- Lets a screw hold a PTFE strip in a wafer cassette without squeezing it. The strip must stay free to slide as it heats.
- Datum: the aluminium face on which the strip lies and the sleeve seats.
- Strip: web 5.5 thick, with holes and slots 5.2 wide. Above the web is a counterbore 7 wide. From 20 to 150 °C the PTFE grows 1.5% more than the metal.
- Screw: M3 button head, 5.7 across, with a small fillet under the head, tightened to 0.8 N m into the aluminium (6061-T6).
- The strip may lift 0.3 at most when cold.
- Washed in deionised water and isopropanol.
- Eight go into each cassette, so 2,400 a year.

PTFE creeps under a clamped screw head, so the clamping force has to pass it by, through metal. A flanged sleeve of 304 does that, turned from bar, tumbled and passivated.

Under the flange it is 5.7 long against the 5.5 web. The web thickens by 0.08 when hot, so it stays free, and cold it can lift only 0.2. One blade cuts both faces that set this play, in a single chucking.

The shank is 5 across, 0.2 less than the slots, and the bore is 3.2. The screw's pull of about 1,330 N then presses on 11.6 mm² of aluminium with 115 MPa, well under its yield of about 276.

The flange is 6.5 across and 0.8 thick. It overlaps the web by 0.65 on each side of a slot and still drops into the 7 mm counterbore. A 0.2 countersink in the bore clears the fillet under the screw's head.

The part in CadQuery (millimetres):

```python
"""Stop sleeve, flange up: z = 0 is the flange's top, and the end that seats on the aluminium lies at -SLEEVE_LENGTH."""

import cadquery as cq

STOP_WEB = 5.5
SLEEVE_D, SLEEVE_BORE, SLEEVE_PLAY, FLANGE_D, FLANGE_T = 5, 3.2, 0.2, 6.5, 0.8
SLEEVE_LENGTH = STOP_WEB + SLEEVE_PLAY + FLANGE_T
SLEEVE_SINK = 0.2  # clears the fillet under the screw's head

sleeve = (
    cq.Workplane("XY")
    .circle(FLANGE_D / 2)
    .extrude(-FLANGE_T)
    .faces(">Z")
    .workplane()
    .circle(SLEEVE_D / 2)
    .extrude(-SLEEVE_LENGTH)
    .faces(">Z")
    .workplane()
    .cskHole(SLEEVE_BORE, SLEEVE_BORE + 2 * SLEEVE_SINK, 90)
)

result = sleeve
```
